A servo motor's shaft, 6000 rpm, 12 N m peak, with 200 N of belt pull at +15. Stations in mm from the mounting face, positive toward the machine:

- 0 to +30: 14 k6, key 5 x 5 x 25, M5 centre thread.
- -12 to -1.5: seal and splash ring, 17 mm.
- -25 to -15: locating bearing, bore 17, then a 0.3 shim and a circlip.
- -55 to -37: brake hub, bore 20, pressed on, 6 x 6 x 14 key; 0.5 shims at both ends, then a circlip.
- -202 to -68: rotor core and end plates, bore 24, pressed on from behind. The core, -185 to -85, has two opposite tabs, 3.9 wide and 1.5 high.
- -220 to -209: rear bearing, bore 15.
- -253.5 to -225: sensors, bore 12.7, 3 x 3 x 22 key, clamped by an M10 x 0.75 nut, 5 high.

3,000 a year.

Everything slides on from one end or the other, so the diameters fall both ways from one 28 mm collar. The collar stops the rotor's end plate on one side and the brake's shims on the other.

The weakest place is the keyway in the 14 mm end. With 11 mm of sound core, 12 N m gives 46 MPa of torsion, and the belt at most 19 MPa of bending. C45 carries that easily, and it can be hardened where the seal's lip runs.

I turn the shaft from bar, mill the keyways and grind the seats between centres. The bearing seats are 0.005 mm over size, the brake's 0.03 mm.

The core's keyway is 4 mm wide and 1.8 mm deep, and is cut on both sides, for the two tabs and for balance. It runs out over the shoulder behind the core, so the tabs can enter. The sensors' seat ends 2 mm short of them, at a relief before the M10 thread, so the nut presses on the sensors and not on the shoulder.

CAD program (build123d, mm):

```python
"""Shaft."""

import math
from functools import cache
from build123d import *

LEAD_IN = 0.5
M5 = (5, 0.8)
LAMINATION_T, LAMINATIONS = 0.5, 200
STACK_L, STACK_AT = LAMINATION_T * LAMINATIONS, -85
STACK_END_AT = STACK_AT - STACK_L
CORE_SEAT_D = 24
CORE_KEYWAY_W = 4
CORE_KEYWAY_DEPTH = 1.8
END_PLATE_RIM_L = 8
BALANCE_L = 9
END_PLATE_L = END_PLATE_RIM_L + BALANCE_L
END_D, END_L, END_CHAMFER = 14, 30, 1
KEY_W, KEY_L, KEY_DEPTH, KEY_AT, KEY_FIT = 5, 25, 3, 15, 0.02  # keyways P9
CENTRE_THREAD_L, CENTRE_DRILL_L, CENTRE_MOUTH = 12.5, 17, 7
FRONT_BEARING, FRONT_BEARING_AT = (17, 35, 10, 22.8, 4.8), -25  # 6003: bore, outside, width, over the inner ring, ball
REAR_BEARING, REAR_BEARING_AT = (15, 35, 11, 21.4, 6), -220  # 6202
BEARING_FIT = 0.005
FRONT_CLIP, BRAKE_CLIP = (16.2, 1, 1.1), (19, 1.2, 1.3)  # DIN 471 17 and 20: groove, thickness, groove's width
BEARING_SHIM_T = 0.3
COLLAR_D, COLLAR_AT, SHOULDER_D, SHOULDER_EDGE = 28, STACK_AT + END_PLATE_L, 20, 0.3
CORE_SEAT_END_AT = STACK_END_AT - END_PLATE_L - 2 * LEAD_IN
BRAKE_SEAT_D, BRAKE_PRESS, BRAKE_HUB_AT, BRAKE_HUB_L = 20, 0.03, -55, 18  # the hub is pressed on, so it holds without play
BRAKE_KEY_W, BRAKE_KEY_L, BRAKE_KEY_DEPTH = 6, 14, 3.5  # DIN 6885 A 6 x 6 x 14
BRAKE_KEY_AT = BRAKE_HUB_AT + BRAKE_HUB_L / 2
SHIM_T = 0.5
SENSOR_SEAT_D, SENSOR_PLAY, SENSOR_SEAT_AT, SENSOR_SEAT_END_AT = 12.7, 0.02, -225, -251.5
SENSOR_KEY_W = 3
SENSOR_KEY_L = 22
SENSOR_KEY_DEPTH = 1.8
SENSOR_KEY_AT = (SENSOR_SEAT_AT + SENSOR_SEAT_END_AT) / 2
NUT_THREAD = (10, 0.75)
NUT_RELIEF_D = 8.8
NUT_RELIEF_W = 2
TAIL_AT = -260.5
TAIL_CENTRE_D = 4


def tan(degrees):
    return math.tan(math.radians(degrees))


def section(points, rounds=(), radius=1.0):
    """Half a section through a round piece, from (diameter, z) corners; those numbered in rounds are filleted."""
    corners = [(d / 2, z) for d, z in points]
    with BuildSketch() as sketch:
        Polygon(*corners, align=None)
        if rounds:
            fillet([sketch.vertices().sort_by_distance((*corners[k], 0))[0] for k in rounds], radius)
    return Plane.XZ * sketch.sketch


def ring(bore, outside, z0, z1, edge=0.0):
    """The section of a plain ring, with its edges broken if asked."""
    if not edge:
        return section([(bore, z0), (outside, z0), (outside, z1), (bore, z1)])
    return section([(bore + 2 * edge, z0), (outside - 2 * edge, z0), (outside, z0 + edge), (outside, z1 - edge),
                    (outside - 2 * edge, z1), (bore + 2 * edge, z1), (bore, z1 - edge), (bore, z0 + edge)])


@cache
def tapped_hole(thread, thread_l, drill_l):
    """A blind tapped hole that runs down from z = 0 and ends in the drill's point."""
    d, core = thread[0], thread[0] - thread[1]
    with BuildPart(mode=Mode.PRIVATE) as hole:
        revolve(section([(0, 0), (d, 0), (d, -thread_l), (core, -thread_l), (core, -drill_l), (0, -drill_l - core / 2 / tan(59))]), Axis.Z)
    return hole.part


BEARING_SHIM_AT = FRONT_BEARING_AT + FRONT_BEARING[2]
FRONT_CLIP_AT = BEARING_SHIM_AT + BEARING_SHIM_T
BRAKE_CLIP_AT = BRAKE_HUB_AT + BRAKE_HUB_L + SHIM_T
FRONT_GROOVE_AT, BRAKE_GROOVE_AT = FRONT_CLIP_AT + FRONT_CLIP[1] - FRONT_CLIP[2], BRAKE_CLIP_AT + BRAKE_CLIP[1] - BRAKE_CLIP[2]
SHAFT_FRONT = [(COLLAR_D, BRAKE_HUB_AT - SHIM_T, LEAD_IN), (BRAKE_SEAT_D + BRAKE_PRESS, FRONT_BEARING_AT, SHOULDER_EDGE),
               (FRONT_BEARING[0] + BEARING_FIT, 0, LEAD_IN), (END_D, END_L, END_CHAMFER)]
SHAFT_REAR = [(CORE_SEAT_D, CORE_SEAT_END_AT, LEAD_IN), (SHOULDER_D, REAR_BEARING_AT + REAR_BEARING[2], SHOULDER_EDGE), (REAR_BEARING[0] + BEARING_FIT, SENSOR_SEAT_AT, SHOULDER_EDGE),
              (SENSOR_SEAT_D - SENSOR_PLAY, SENSOR_SEAT_END_AT, LEAD_IN), (NUT_THREAD[0], TAIL_AT, LEAD_IN)]
CORE_KEYWAY_FROM, CORE_KEYWAY_TO = STACK_AT + CORE_KEYWAY_W, CORE_SEAT_END_AT - CORE_KEYWAY_W / 2
CORE_KEYWAY = (CORE_SEAT_D, CORE_KEYWAY_W, CORE_KEYWAY_FROM - CORE_KEYWAY_TO, CORE_KEYWAY_DEPTH, (CORE_KEYWAY_FROM + CORE_KEYWAY_TO) / 2)
KEYWAYS = [(END_D, KEY_W - KEY_FIT, KEY_L, KEY_DEPTH, KEY_AT), (BRAKE_SEAT_D, BRAKE_KEY_W - KEY_FIT, BRAKE_KEY_L, BRAKE_KEY_DEPTH, BRAKE_KEY_AT), CORE_KEYWAY,
           (SENSOR_SEAT_D, SENSOR_KEY_W - KEY_FIT, SENSOR_KEY_L, SENSOR_KEY_DEPTH, SENSOR_KEY_AT)]


def stepped(steps, way):
    """(diameter, station) along the steps of the shaft from the collar outward, each with its lead-in."""
    points, start = [], COLLAR_AT
    for d, end, lead_in in steps:
        points += [(d, start), (d, end - way * lead_in), (d - 2 * lead_in, end)]
        start = end
    return points


with BuildPart() as shaft:
    revolve(section([(0, END_L), *stepped(SHAFT_FRONT, 1)[::-1], *stepped(SHAFT_REAR, -1), (0, TAIL_AT)]), Axis.Z)
    # circlip grooves and thread relief
    revolve(ring(FRONT_CLIP[0], COLLAR_D, FRONT_GROOVE_AT, FRONT_GROOVE_AT + FRONT_CLIP[2]), Axis.Z, mode=Mode.SUBTRACT)
    revolve(ring(BRAKE_CLIP[0], COLLAR_D, BRAKE_GROOVE_AT, BRAKE_GROOVE_AT + BRAKE_CLIP[2]), Axis.Z, mode=Mode.SUBTRACT)
    revolve(ring(NUT_RELIEF_D, COLLAR_D, SENSOR_SEAT_END_AT - NUT_RELIEF_W, SENSOR_SEAT_END_AT), Axis.Z, mode=Mode.SUBTRACT)
    for side, keyways in ((1, KEYWAYS), (-1, [CORE_KEYWAY])):
        for d, width, length, depth, station in keyways:
            with BuildSketch(Plane((0, side * (d / 2 - depth), station), x_dir=(0, 0, 1), z_dir=(0, side, 0))):
                SlotOverall(length, width)
            extrude(amount=2 * depth, mode=Mode.SUBTRACT)
    # centre holes
    with Locations((0, 0, END_L)):
        add(tapped_hole(M5, CENTRE_THREAD_L, CENTRE_DRILL_L), mode=Mode.SUBTRACT)
    revolve(section([(0, END_L), (CENTRE_MOUTH, END_L), (0, END_L - CENTRE_MOUTH / 2 / tan(30))]), Axis.Z, mode=Mode.SUBTRACT)
    revolve(section([(0, TAIL_AT), (TAIL_CENTRE_D, TAIL_AT), (0, TAIL_AT + TAIL_CENTRE_D / 2 / tan(30))]), Axis.Z, mode=Mode.SUBTRACT)

result = shaft.part
```
